The landing legs of our drone are pushed up from below, blind, through the seed hopper into sockets under the deck. I need the end piece that guides a leg in and lets us fasten it.

The leg is a 20 x 1.5 mm aluminium tube, cut square; your part goes into its top end. The socket has a 20.3 mm bore, opened to 24.3 at its mouth, and a flat floor 10 mm beyond the tube's end. An M4 x 16 cap screw comes down through that floor, which is 4 mm thick.

Loads: 350 N of push in a hard landing, and 320 N of pull if a skid sticks in mud at take-off. 200 a year, for wet use.

A blind entry asks for a point. The nose tapers from 20 to 11 mm, so it still finds the socket's mouth when the leg is 6 mm off line. Its flat end rests on the floor and takes the landing's push.

The shank is 16.8 mm in a 17 mm bore, which leaves 0.1 mm all round for epoxy, and is 18 long. That is 950 mm² of bond, so 320 N of pull makes 0.34 MPa. A rim of the tube's own diameter seats on its end, so the push goes into the tube and not through the glue.

The M4 thread is 14 mm deep. The screw reaches 12 mm into it and draws the leg home. The plug is turned in one setting from 6061, the same metal as the leg, so the two don't corrode each other. It is left bare, as 6061 stands rain and washing.

The part in CadQuery (millimetres):

```python
"""Leg plug. Origin on its shoulder."""

import cadquery as cq

PITCH = {3: 0.5, 4: 0.7}
LEAD_IN = 0.5
LEG_D = 20
LEG_WALL = 1.5
LEG_PLUG_D, LEG_PLUG_SHANK, LEG_PLUG_RIM, LEG_PLUG_NOSE, LEG_PLUG_TIP, LEG_PLUG_THREAD = LEG_D - 2 * LEG_WALL - 0.2, 18, 2, 10, 11, 14


def pilot_depth(d, depth):
    return depth + 3 * PITCH[d]


def tapped(workplane, d, depth):
    return workplane.cboreHole(d - PITCH[d], d, depth, pilot_depth(d, depth))


def turned(profile):
    """A solid of revolution about z from (radius, z) corners."""
    return cq.Workplane("XZ").polyline(profile).close().revolve(360, (0, 0, 0), (0, 1, 0))


r = LEG_PLUG_D / 2
leg_plug = turned([(0, -LEG_PLUG_SHANK), (r - LEAD_IN, -LEG_PLUG_SHANK), (r, LEAD_IN - LEG_PLUG_SHANK), (r, 0), (LEG_D / 2, 0), (LEG_D / 2, LEG_PLUG_RIM), (LEG_PLUG_TIP / 2, LEG_PLUG_NOSE), (0, LEG_PLUG_NOSE)])
leg_plug = tapped(leg_plug.faces(">Z").workplane(), 4, LEG_PLUG_THREAD)

result = leg_plug
```
